To keep a steel piston from touching its anodised aluminium cylinder, a ring is needed round the piston set, whose moving parts weigh about 0.17 kg and slide 40 mm at up to 195 mm/s. The bore measures 39.975 mm after coating; the ring's groove has a 37 mm floor and is 3.1 mm wide between steel flanks of 39.4 mm diameter, one of which is fitted after the ring. It runs on a little grease at 5 to 60 °C, doesn't have to seal, and 1600 are used a year.

The ring has to slide on a hard coating without scratching it, and its side load is small. Acetal does that with little grease, and it turns cleanly from tube.

At 39.92 mm outside it has 0.055 mm of play in the bore and stands 0.26 mm proud of the steel flanks, so they stay clear. The bore is 37 mm, to sit on the groove's floor, and the 3 mm width leaves 0.1 mm between the flanks.

Acetal grows about five times as much as aluminium. From 20 to 60 °C the ring's circumference gains roughly half a millimetre, and a closed ring would take up the play and drag. A 2 mm slit takes that growth instead. Chamfers of 0.3 mm on the outer edges let it enter the bore and ride over its grease.

The model, in FreeCAD:

```python
"""Guide ring. Slit, so that the acetal grows into the gap when warm, and not against the bore."""

import FreeCAD as App
import Part
from FreeCAD import Vector

BORE = 40
LEAD_IN = 0.3
SKIRT_D = 37
GUIDE_RING_W, GUIDE_RING_PLAY, GUIDE_RING_SLIT = 3, 0.08, 2


def ring(d, bore, length, edge):
    """A plain ring with chamfered outer edges, standing on Z = 0."""
    part = Part.makeCylinder(d / 2, length)
    if edge:
        part = part.makeChamfer(edge, [e for e in part.Edges if isinstance(e.Curve, Part.Circle)])
    return part.cut(Part.makeCylinder(bore / 2, length))


guide_ring = ring(BORE - GUIDE_RING_PLAY, SKIRT_D, GUIDE_RING_W, LEAD_IN)
guide_ring = guide_ring.cut(
    Part.makeBox(BORE, GUIDE_RING_SLIT, GUIDE_RING_W, Vector(0, -GUIDE_RING_SLIT / 2, 0))
)

result = guide_ring
Part.show(result)
```
